Behind a small hatch in a hotel robot's base, staff need the main switch, a charging socket and a knob that frees the wheels. The part that carries them stands on the chassis plate, on two M4 threads 88 mm apart and 15 mm behind its front face. Heights are from that plate and x from the middle: the rocker switch needs a 19.2 x 13 mm cut-out at x=-28, height 85; the socket has a 12 mm threaded neck, with two flats 11 mm apart, above and below, that keep it from turning, at x=-28, height 54; the rotary switch has a 10 mm shaft hole and four M4 screws on a 36 mm square, at x=10, height 69.5. The hatch holds on by two 8 mm magnets at x=±42, height 69.5, and a deck overhead leaves 129 mm. Hands push and pull with up to 50 N; 2,000 a year.

Two magnets have to stick to this part, so it is steel: 2 mm DC01, laser cut, bent once and zinc plated. The magnets then hold on the bare panel and need no counter-plates.

One bend makes an upright face 100 mm wide and 100 mm high and a 24 mm foot with two 4.5 mm holes. The width gives each magnet 8 mm of sheet from its centre to the edge. The height covers the rocker switch, which ends at about 93 mm, and stays well under the deck.

A 50 N push on that switch bends the sheet with 50 × 85 = 4.25 N m at the foot. On a 100 x 2 mm section of 66.7 mm³ that is 64 MPa, which DC01 takes without setting.

All cut-outs come from the same laser program: the rocker's rectangle, 12.2 mm with two flats for the socket, and 10 mm with four 4.5 mm holes for the rotary switch.

In a fully round hole the flats on the socket's neck would bear on nothing, and only the nut's grip would keep it from turning. So that hole has two flats of its own, 11.2 mm apart, above and below, which leave 0.1 mm at each flat of the neck.

The model, in CadQuery:

```python
"""Service panel. It stands on z = 0, the chassis plate's upper face; the heights in the constants below are from the floor, 95 mm lower."""

import cadquery as cq

HATCH_Z = 164.5
HATCH_MAGNET_X = 42
CLEAR = {3: 3.4, 4: 4.5, 5: 5.5, 6: 6.6, 8: 9}  # clearance holes by screw
PLATE_Z = 80
PLATE_T = 15
PLATE_TOP = PLATE_Z + PLATE_T
SHEET = 2
SWITCH_AT, SOCKET_AT, RELEASE_AT = (-28, 180), (-28, 149), (10, HATCH_Z)  # on the service panel
FOOT_L, FOOT_HOLE = 24, 15  # a bracket's foot, and its screws from the upright face
PANEL_FOOT_X = 44
RELEASE_HOLES = 36  # fixing holes apart, both ways
RELEASE_CENTRE = 10  # panel hole for the shaft


def flange(width, height, t, foot, corner=3):
    """Sheet bent up at a radius of its thickness: the outer face lies on y = 0, the foot runs toward +Y on z = 0."""
    return (
        cq.Workplane("YZ")
        .moveTo(foot, 0)
        .lineTo(2 * t, 0)
        .tangentArcPoint((0, 2 * t), relative=False)
        .lineTo(0, height)
        .lineTo(t, height)
        .lineTo(t, 2 * t)
        .tangentArcPoint((2 * t, t), relative=False)
        .lineTo(foot, t)
        .close()
        .extrude(width / 2, both=True)
        .edges("|Y and >Z")
        .fillet(corner)
    )


def angle_bracket(width, height, foot_x):
    """It stands on the base plate; its outer face lies on y = 0 and its foot runs toward +Y."""
    holes = (
        cq.Workplane("XY")
        .pushPoints([(-foot_x, FOOT_HOLE), (foot_x, FOOT_HOLE)])
        .circle(CLEAR[4] / 2)
        .extrude(5)
    )
    return flange(width, height, SHEET, FOOT_L).cut(holes)


def upright(at):
    """A workplane on the panel's outer face, centred on a cut-out."""
    return cq.Workplane("XZ", origin=(at[0], 0, at[1] - PLATE_TOP))


socket = (
    upright(SOCKET_AT)
    .circle(12.2 / 2)  # M12 barrel socket
    .extrude(-5)
    .intersect(upright(SOCKET_AT).rect(14, 11.2).extrude(-5))  # two flats, which keep its neck from turning
)
switch = upright(SWITCH_AT).rect(19.2, 13).extrude(-5)  # 21 x 15 rocker switch
release = (  # 48 x 48 cam switch
    upright(RELEASE_AT)
    .circle(RELEASE_CENTRE / 2)
    .rarray(RELEASE_HOLES, RELEASE_HOLES, 2, 2)
    .circle(CLEAR[4] / 2)
    .extrude(-5)
)

panel = (
    angle_bracket(2 * HATCH_MAGNET_X + 16, 100, PANEL_FOOT_X)
    .cut(socket)
    .cut(switch)
    .cut(release)
)

result = panel
```
